This plate ties the column of a benchtop air press to the posts under its die. Datum: tool axis on the plate's top face, x right, y to the rear.

- Two rails below, each 50 mm wide, centred at x = ±170, front ends at y = −90. Their M5 nut slots run at x = ±182.5.
- Column foot, y = 75 to 110: M8 threads at (±12, 92.5); 5 mm dowels, 6 mm proud, at (0, 82.5) and (0, 102.5).
- Four 22 mm posts at (±116, ±52), each with a 12 × 3 mm spigot and an M6 thread.
- Gussets 12 mm thick at x = ±32, to y = 126: M6 threads at y = 66 and 116.
- A chute rests on the right-hand edge at x = 200.
- An M4 earth point on top.
- A cabinet starts at y = 212.
- Load: 483 N pulls the column up and presses the posts down, 92.5 mm apart.
- Two people carry the machine, so keep it light.
- 30 a year, indoors.

The load bends the plate with 483 × 92.5 = 44.7 Nm. I let only the 76 mm across the gussets carry it and take out the two 11 mm screw recesses. At 22 mm thick the stress is then about 10 MPa, so 6061 aluminium is ample and weighs a third of steel.

The plate is 400 × 220 mm. Its right edge meets the chute, its front is flush with the rails, and it ends 4 mm behind the gussets. It is milled from both sides. Post, gusset and column screws enter from below with sunk heads, and 9 mm for the M8 heads leaves 13 mm under load.

The column's dowels get one reamed hole and one slot, 5 × 6 mm, pointing at it. Two round holes would jam if the dowels' distance strayed. Post seats are 3.5 mm deep, so the posts' shoulders bear and not their spigots.

CAD program (FreeCAD, mm):

```python
"""Base plate. The origin is on the tool axis at the plate's underside, so the brief's datum, the top face, is at z = 22."""

import FreeCAD as App
import Part
from FreeCAD import Vector

WAYS = {"+Z": (0, 0, 1), "-Z": (0, 0, -1)}
COARSE = {3: 0.5, 4: 0.7, 5: 0.8, 6: 1, 8: 1.25}
CLEAR = {3: 3.4, 4: 4.5, 5: 5.5, 6: 6.6, 8: 9}
LEAD_IN = 0.4
DRILL_POINT = 0.3
DOWEL = 5
DOWEL_DEEP = 6.5
DOWEL_SLOT_L = 6  # 5 H8 wide: it clocks the piece, and lets the dowels' distance stray 0.5 either way
EDGE_BREAK, CORNER_R = 0.4, 1  # rims and corners of the milled blocks


def corners(a, b):
    return [(-a, -b), (a, -b), (a, b), (-a, b)]


def pilot(kind, d, depth):
    """Diameter and full depth of the drill that goes before tap or reamer."""
    if kind == "tap":
        return round(d - COARSE[d] + 0.01, 1), depth + 2.5 * COARSE[d]
    return round(d - (0.1 if d < 6 else 0.2), 1), depth + 1


def hole_and_slot(face, at):
    """Takes the two dowels that stand in the mating piece: a reamed hole, and a slot that points at it."""
    return [("ream", face, at[:1], DOWEL, DOWEL_DEEP), ("slot", face, at[1:], DOWEL, DOWEL_DEEP)]


def slot_tool(mouth, d, depth):
    """A slot along Y, sunk from a top face, with its lead-in."""
    r, half = d / 2, (DOWEL_SLOT_L - d) / 2
    side = [(r, -depth), (r, -LEAD_IN), (r + LEAD_IN, 0)]

    def section(points, y):
        points = [mouth + Vector(x, y, z) for x, z in points]
        return Part.Face(Part.makePolygon(points + points[:1]))

    middle = section(side + [(-x, z) for x, z in reversed(side)], -half).extrude(Vector(0, 2 * half, 0))
    end = section([(0, -depth)] + side + [(0, 0)], half).revolve(mouth + Vector(0, half, 0), Vector(0, 0, 1), 180)
    other_end = end.rotated(mouth, Vector(0, 0, 1), 180)
    return middle.multiFuse([end, other_end]).removeSplitter()


def drill(part, patterns):
    """Cuts hole patterns into the part."""
    for kind, (way, level), at, d, depth in patterns:
        into = Vector(*WAYS[way]) * -1
        for x, y in at:
            mouth = Vector(x, y, level)
            if kind == "slot":
                part = part.cut(slot_tool(mouth, d, depth))
                continue
            part = part.cut(Part.makeCylinder(d / 2, depth, mouth, into))
            if kind in ("ream", "seat", "chamfered counterbore"):
                part = part.cut(Part.makeCone(d / 2 + LEAD_IN, d / 2, LEAD_IN, mouth, into))
            if kind in ("tap", "ream"):
                drill_d, drill_depth = pilot(kind, d, depth)
                part = part.cut(Part.makeCylinder(drill_d / 2, drill_depth, mouth, into))
                part = part.cut(Part.makeCone(drill_d / 2, 0, DRILL_POINT * drill_d, mouth + into * drill_depth, into))
    return part


def break_edges(blank):
    """Rounds a block's four upright corners, and chamfers its two rims."""
    blank = blank.makeFillet(CORNER_R, [e for e in blank.Edges if e.BoundBox.ZLength > 1])
    return blank.makeChamfer(EDGE_BREAK, [e for e in blank.Edges if e.BoundBox.ZLength < 0.01])


RAIL = 25
RAIL_X = 170
BASE_W, BASE_FRONT, BASE_REAR, BASE_T = 400, -90, 130, 22
SPIGOT_D = 12
SPIGOT_H = 3
POST_AT = corners(116, 52)
COLUMN_W = 52
COLUMN_FRONT = 75
COLUMN_T = 35
COLUMN_Y = COLUMN_FRONT + COLUMN_T / 2
COLUMN_FOOT_AT, COLUMN_DOWEL_AT = [(-12, COLUMN_Y), (12, COLUMN_Y)], [(0, COLUMN_Y - 10), (0, COLUMN_Y + 10)]
GUSSET_T = 12
GUSSET_Y = (66, 116)
GUSSET_X = (COLUMN_W + GUSSET_T) / 2
BASE_SCREW_AT = [(s * (RAIL_X + RAIL / 2), y) for s in (-1, 1) for y in (BASE_FRONT + 16, BASE_REAR - 30)]
BASE_M6_AT = POST_AT + [(s * GUSSET_X, y) for s in (-1, 1) for y in GUSSET_Y]

# kind, face, places, diameter, depth
BASE_HEADS = ("chamfered counterbore", ("+Z", BASE_T), BASE_SCREW_AT, 10, 2)
BASE_M6_HEADS = ("chamfered counterbore", ("-Z", 0), BASE_M6_AT, 11, 7)
BASE_M8_HEADS = ("chamfered counterbore", ("-Z", 0), COLUMN_FOOT_AT, 15, 9)
BASE_EARTH = ("tap", ("+Z", BASE_T), [(-70, BASE_REAR - 16)], 4, 9)
BASE_HOLES = [
    BASE_HEADS, BASE_M6_HEADS, BASE_M8_HEADS, BASE_EARTH,
    ("seat", ("+Z", BASE_T), POST_AT, SPIGOT_D, SPIGOT_H + 0.5),
    *hole_and_slot(("+Z", BASE_T), COLUMN_DOWEL_AT),
    *[("through", ("+Z", BASE_T), at, CLEAR[m], BASE_T)
      for at, m in ((BASE_SCREW_AT, 5), (BASE_M6_AT, 6), (COLUMN_FOOT_AT, 8))]]

plate = Part.makeBox(BASE_W, BASE_REAR - BASE_FRONT, BASE_T, Vector(-BASE_W / 2, BASE_FRONT, 0))
plate = break_edges(plate)
plate = drill(plate, BASE_HOLES)

result = plate.removeSplitter()
Part.show(result)
```
